A rover wheel's hub runs in two ball bearings in a round carrier. This ring keeps them in and holds the dust seal. Datum: the carrier's outer face, with which the outer bearing is flush.

- Bearing: 28 mm outside, inner ring 17.1 mm; only the outer ring may be touched.
- Carrier: 54 mm across; four M3 countersunk screws on 46 mm run through it.
- The hub's 16 mm neck passes through, turning at 30 rpm. Its flange begins 3.5 mm from the datum.
- Seal: a felt ring, 24 mm outside and 3 mm thick, rubs on the flange and wants 0.5 mm of squeeze.
- A skirt of 55.4 mm bore turns round the outside.
- Skidding pulls the wheel outward with 45 N.
- 20 a year.

All of this happens within 3.5 mm, so the ring is 3 mm thick and stays 0.5 mm off the turning flange. It is turned from 6061, with rim, bore and felt recess in one chucking so that they run true.

A 19 mm bore clears the 17.1 mm inner ring by about 1 mm all round and overlaps the outer ring, which takes the 45 N pull.

The felt recess is 24 mm across and 2 mm deep. Its 1 mm floor leaves 3.5 - 1 = 2.5 mm for the 3 mm felt, which is the squeeze asked for. The rim matches the carrier's 54 mm and keeps 0.7 mm from the skirt. Countersunk heads leave the face flat beside the flange.

CAD program (CadQuery, mm):

```python
"""Bearing retainer."""

import math
import cadquery as cq

CLEAR_M3 = 3.4
SINK_M3 = 6.8  # countersink for ISO 10642
STANDOFF_PCD = 46
CARRIER_D = 54
RETAINER_T, RETAINER_BORE, RETAINER_FLOOR = 3, 19, 1
HUB_FELT_D = 24


def polar(radius, angle):
    return radius * math.cos(math.radians(angle)), radius * math.sin(math.radians(angle))


def ring_of(diameter, count, start=0):
    return [polar(diameter / 2, start + 360 * k / count) for k in range(count)]


STANDOFFS = ring_of(STANDOFF_PCD, 4, 45)

retainer = (
    cq.Workplane("XY")
    .circle(CARRIER_D / 2)
    .extrude(RETAINER_T)
    .faces(">Z")
    .workplane(origin=(0, 0, 0))
    .cboreHole(RETAINER_BORE, HUB_FELT_D, RETAINER_T - RETAINER_FLOOR)
    .faces(">Z")
    .workplane(origin=(0, 0, 0))
    .pushPoints(STANDOFFS)
    .cskHole(CLEAR_M3, SINK_M3, 90)
)

result = retainer
```
